A swinging wheel arm on our tracked robot needs something soft to hit at the top of its travel. Your part holds the rubber buffer that it meets.

Take the datum at a Ø11 hole in the hull's flat 5 mm steel side plate. An M10 flange bolt with a seal under its head comes through it from inside, set with thread locker, and reaches 15 mm into your part. The buffer's axis is upright, 90 mm out from the plate, and its seat faces down, 15 mm below the hole's centre. The buffer is Ø25 with an M6 stud 12 mm long. A return roller turns overhead, so keep under 35 mm above the hole's centre.

Count on 800 N straight up through the buffer. That covers half the robot's weight on one wheel, less what the arm's own spring takes. The arm's face still slopes at about 32° up there, so a wet buffer is also pushed along the hull: count on up to 800 × tan 32° = 500 N at its tip, 50 mm below the hole's centre. It lives in mud and water beside the track. Four per robot, 160 a year.

The main load is an 800 N push at 90 mm from the wall. A piece of 30 mm square 6061 bar, sawn to 105 mm, does the whole job: its lower face lies 15 mm below the centre, where the buffer's seat has to be, and is wider than the Ø25 buffer. Round bar would need a flat milled for it.

The upward force passes through the bar's own axis, so it doesn't try to turn the post. The sideways one does, with 500 × 50 = 25 N m. An M10 of class 8.8, tightened to 25 kN, holds about 25,000 × 0.15 × 0.012 = 45 N m by friction under the foot, so one M10 thread in the end, 28 mm deep, is enough. At the foot 800 × 90 = 72 N m gives 72,000 / 4,467 = 16 MPa with the thread hole taken off. The sideways push adds 500 × 90 = 45 N m and 10 MPa, so one corner sees 26 MPa, about a tenth of what 6061-T6 yields at. The bolt feels about 72 / 0.015 = 4.8 kN, well below the preload of an M10.

The buffer's M6 thread is 18 mm deep for a 12 mm stud. The bar runs 15 mm past it, so the rubber is backed all round. Anodising covers the wet service.

CAD program (CadQuery, mm):

```python
"""Stop post. The origin is the hole's centre on the plate's outer face; z points out from the plate, and y up."""

import cadquery as cq

HULL_Y = 200
TRACK_Y = 290
STOP_SQUARE = 30
STOP_LENGTH = 105

REACH = TRACK_Y - HULL_Y

result = (
    cq.Workplane("XY")
    .box(STOP_SQUARE, STOP_SQUARE, STOP_LENGTH, centered=(True, True, False))
    .faces("<Z")
    .workplane(origin=(0, 0, 0))
    .hole(10, 28)
    .faces("<Y")
    .workplane(origin=(0, 0, REACH))
    .hole(6, 18)
)
```
